A removable wall panel carries six air nozzles. Two ribs behind it must stop it from bulging or caving in.

Datum: middle of the panel's back, on the rib's line; x across, z into the wall.
- The panel is 1 mm stainless sheet. Its side flanges have their inner faces at x ±429 and reach to z 18.5. Screws near them hold the panel.
- The wall's fixed lips lie at z 24, from x ±400 outward.
- Foam strips on the lips cover x 421.5 to 431.5 on each side and reach forward to z 16. They must not be disturbed.
- Nozzles leave a band 200 mm high for each rib.
- Air at 750 Pa pushes the panel into the room. One rib's share is 0.37 x 0.86 x 750 = 239 N, to be led into the side flanges.
- A person may push the other way with 500 N at mid-width. The lips may take this.
- Filtered air, 10 to 35 °C.
- Four per booth, 1,200 a year.

The two loads act in opposite directions and go to different supports, which shapes the rib's ends.

It is a hat section in 1 mm stainless 304, laser-cut and folded. Two 15 mm brims are welded to the panel, which is of the same metal. The hat is 23.5 mm high, so its crown stands 0.5 mm before the lips. A push on the panel closes that gap, and the crown lands on them. It ends at x ±419, which laps the lips by 19 mm and stays 2.5 mm short of the foam.

Against the air, the rib hangs on the panel's side flanges. Its webs run on as tongues to within 0.2 mm of them and are welded there. The tongues lie between z 3 and 15, so they pass 1 mm in front of the foam.

With a section modulus of 793 mm³, the push gives 500 x 800 / 4 / 793 = 126 MPa. The air gives 239 x 858 / 8 / 793 = 32 MPa. Both are below the yield of 304.

CAD program (CadQuery, mm):

```python
"""Panel rib. Crosses the nozzle panel between two rows. Its webs are welded to the panel's side flanges; under a push its crown lands on the wall's lips.
Its length is drawn along y, which is the brief's x; z = 0 is the panel's back."""

import cadquery as cq

SKIN = 1
SEAM = 0.2  # gap at a welded edge
REBATE = 25
RIB_W = 40
RIB_BRIM = 15
PANEL_W = 860
POST_L = REBATE - SKIN
PANEL_RIB_L, PANEL_RIB_H, PANEL_RIB_TAB = 838, POST_L - 0.5, (3, 15)  # its crown laps the wall's lips, and its webs run on in front of the foam
BOTH = (-1, 1)


def block(x0, x1, y0, y1, z0, z1):
    """A box between these limits."""
    return cq.Workplane("XY").box(abs(x1 - x0), abs(y1 - y0), abs(z1 - z0)).translate(
        ((x0 + x1) / 2, (y0 + y1) / 2, (z0 + z1) / 2)
    )


def both_sides(half):
    """The points of a symmetric section, from those of its right half."""
    return [(-x, z) for x, z in reversed(half)] + list(half)


def hat_section(length, t, wide, high):
    inner = both_sides([(wide / 2, high - t), (wide / 2, 0), (wide / 2 + RIB_BRIM, 0)])
    outer = both_sides([(wide / 2 + t, high), (wide / 2 + t, t), (wide / 2 + RIB_BRIM, t)])

    def at_bend(e):
        return abs(e.Center().x) < wide / 2 + 2 * t

    def inside(e):
        return t / 2 < e.Center().z < high - t / 2

    return (
        cq.Workplane("XZ")
        .polyline(inner + outer[::-1])
        .close()
        .extrude(length / 2, both=True)
        .edges("|Y")
        .filter(lambda e: at_bend(e) and inside(e))
        .fillet(t)
        .edges("|Y")
        .filter(lambda e: at_bend(e) and not inside(e))
        .fillet(2 * t)
    )


reach = PANEL_W / 2 - SKIN - SEAM
rib = hat_section(PANEL_RIB_L, SKIN, RIB_W, PANEL_RIB_H)
for s in BOTH:
    rib = rib.union(block(s * RIB_W / 2, s * (RIB_W / 2 + SKIN), -reach, reach, *PANEL_RIB_TAB))

result = rib
```
